An angle sensor in a wearable knee joint has to turn with the knee shaft, without lost motion. The sensor's shaft is 3 mm thick with a flat that leaves 2.5 mm, and it reaches 6.2 mm down into the end of the knee shaft, with the flat on its last 4.5 mm. There the bore is 7 mm wide and 6 mm deep, and steps down to a 6 mm hole that runs on below.

The two axes can be 0.4 mm out of line, and the knee shaft tilts slightly under load about a point 4.5 mm below its end. Only the sensor's own light friction has to be turned. It works dry and indoors, and the sensor must pull out for service. The knee shaft is pressed at any angle into the link that runs down the shank. The flat has to lie along that link, on its rear side, so that the knee uses the middle of the sensor's 340-degree track. Ten are needed a year.

A rigid sleeve would push the 0.4 mm of misalignment into the sensor's bearing, and a loose one would lose angle. A rubber bush does neither: at least 2 mm of NBR all round gives sideways, while its squeeze removes the play.

The outside is 7.3 mm for the 7 mm bore. The D-shaped hole is 0.15 mm tight on the round's radius and on the flat, so the flat carries the turn.

It is 3 mm long and rests on the step in the bore. That puts its middle 4.5 mm below the shaft's end, at the point about which the shaft tilts, so tilting hardly moves it sideways. It is laser-cut from 3 mm sheet, the D hole first while the sheet still holds the piece.

CAD program (CadQuery, mm):

```python
"""Sensor coupling. A rubber bush, squeezed into the knee shaft with its flat along the shank link. X runs down the link, Y to the front, and Z = 0 rests on the step in the bore. It grips the potentiometer's D shaft without play, and gives where the two axes are not in line."""

import math

import cadquery as cq

SHAFT_BORE = 7
COUPLING_L, COUPLING_SQUEEZE = 3, 0.15
POT_SHAFT = 3
POT_FLAT = 2.5

grip_r = POT_SHAFT / 2 - COUPLING_SQUEEZE
flat_y = POT_SHAFT / 2 - POT_FLAT + COUPLING_SQUEEZE
flat_x = math.sqrt(grip_r**2 - flat_y**2)  # half the width of the flat

coupling = (
    cq.Workplane("XY")
    .circle(SHAFT_BORE / 2 + COUPLING_SQUEEZE)
    .moveTo(flat_x, flat_y)
    .threePointArc((0, grip_r), (-flat_x, flat_y))
    .close()
    .extrude(COUPLING_L)
)

result = coupling
```
